Wires have to pass through the middle of a robot wrist joint without touching the motor shaft, and an encoder at the rear has to see the output's angle. One part does both and turns with the output. Its datum is the seat in the output flange: a 31 mm recess, 4 mm deep, with a 12 mm bore and six M2 threads on a 25 mm circle. Behind it, from 3.5 to 81.5 mm, a hollow shaft with a 13 mm bore turns at up to 3,030 rpm. A bearing of 10 mm bore lies from 82.5 to 86.5 mm. A hub with a magnetic code ring, bore 9 mm, stops at 87 mm and is 6 mm long. A circuit board stands at 94.5 mm. The wire bundle is 3.6 mm thick. Make 300 a year.

What counts is that the far end runs true, 87 mm from where the part is held. I turn it in one piece from 303 bar and grind the tail's seats. This steel is practically non-magnetic, so it doesn't disturb the code ring.

- *Head:* 30.5 × 2 mm with six 2.4 mm holes, which sits within the recess.
- *Shank:* 11.96 mm, centred by the flange's bore with 0.04 mm of play and 0.5 mm clear of the spinning shaft on each side.
- *Journal:* 9.99 mm, which slides into the bearing by hand.
- *Tail:* 8.99 mm, with a shoulder at 87 mm that sets the code ring's height.

The bore is 7 mm, nearly twice the bundle, so a grommet also fits. The tail keeps a 1 mm wall. Overall length is 95 mm, and the end stops 1.5 mm before the board.

The model, in FreeCAD:

```python
"""Small wire tube. z points toward the output; the seat in the output flange is at z = 56.5, and the brief's distances run from there toward -z."""

import FreeCAD as App
import Part
from FreeCAD import Vector

CLEAR = {2: 2.4, 2.5: 2.9, 3: 3.4, 4: 4.5, 5: 5.5, 6: 6.6, 8: 9}  # ISO 273 clearance holes
BEARINGS = {"6803": (17, 26, 5), "6805": (25, 37, 7), "6801": (12, 21, 5), "688": (8, 16, 5), "684": (4, 9, 4)}  # bore, outside, width
THIN_BEARINGS = {"6700": (10, 15, 4), "6703": (17, 23, 4)}
LEAD_IN = 0.5  # chamfer of bores and spigots
SLIP = 0.04  # play of a turned spigot or a running shaft
CLOSE = 0.01  # play of what must run true and still come off by hand: g5 in H6
CODE_RING_T = 1.5
CODE_HUB_L = 4.5
CODE_GAP = 0.5
READER_T = 3

# Sizes of the joint module: z toward the output, x toward the side port, origin where the two axes cross
mate, spigot_h = 55.5, 5
gear_len, spline_face = 23.5, 50  # size 14 gear
stack, winding = 14, 4  # motor
case_flange, bearing, nose_seal = 4, "6803", (15, 21, 3)  # motor case
tube_d, tube_bore, tube_bearing = 12, 7, "6700"  # wire tube

# The inner faces follow from the gear backward
bearing_w = BEARINGS[bearing][2]
flange_face = mate + spigot_h
brim = spline_face - gear_len
seat = brim - case_flange
stack_front = seat - 1.5 - winding
stack_rear = stack_front - stack
shield = stack_rear - winding - 1
rear_bearing = shield - 0.5 - bearing_w
chamber = rear_bearing - 1.5
plate_front = chamber - 6
plate_rear = plate_front - 5
tube_seat = flange_face - 4
shaft_end = plate_rear - CODE_GAP - CODE_HUB_L
reader = shaft_end - CODE_RING_T - CODE_GAP
tube_step = reader - READER_T - CODE_GAP
tube_end = tube_step - CODE_RING_T - CODE_HUB_L
tube_journal = THIN_BEARINGS[tube_bearing][0]
tube_tail, tube_pcd = tube_journal - 1, nose_seal[1] + 4


def bolt_circle(pcd, count, z=0, start=0):
    spot = Vector(pcd / 2, 0, z)
    return [App.Rotation(Vector(0, 0, 1), start + 360 * k / count).multVec(spot) for k in range(count)]


def turned(*section):
    """Revolves about z the closed section of corners (diameter, z) or (diameter, z, chamfer)."""
    spots, points = [Vector(c[0] / 2, 0, c[1]) for c in section], []
    for k, (corner, spot) in enumerate(zip(section, spots)):
        if len(corner) > 2:
            for other in (spots[k - 1], spots[(k + 1) % len(spots)]):
                points.append(spot + (other - spot).normalize() * corner[2])
        else:
            points.append(spot)
    half = Part.Face(Part.makePolygon(points + [points[0]]))
    return half.revolve(Vector(0, 0, 0), Vector(0, 0, 1), 360)


def drilled(shape, places, d, depth):
    """Holes run along -z of their places, as the screws in them do."""
    return shape.cut([Part.makeCylinder(d / 2, depth, place, Vector(0, 0, -1)) for place in places])


def tube_screws(z):
    return bolt_circle(tube_pcd, 6, z, 30)


shank, head, journal, tail = tube_d - SLIP, tube_pcd + 5.5, tube_journal - CLOSE, tube_tail - CLOSE
tube = turned((tube_bore, tube_end, 0.3), (tail, tube_end, 0.3), (tail, tube_step), (journal, tube_step, 0.15), (journal, shaft_end), (shank, shaft_end, 0.3), (shank, tube_seat),
              (head, tube_seat), (head, tube_seat + 2), (tube_bore, tube_seat + 2, LEAD_IN))
tube = drilled(tube, tube_screws(tube_seat + 2), CLEAR[2], 2)

result = tube
Part.show(result)
```
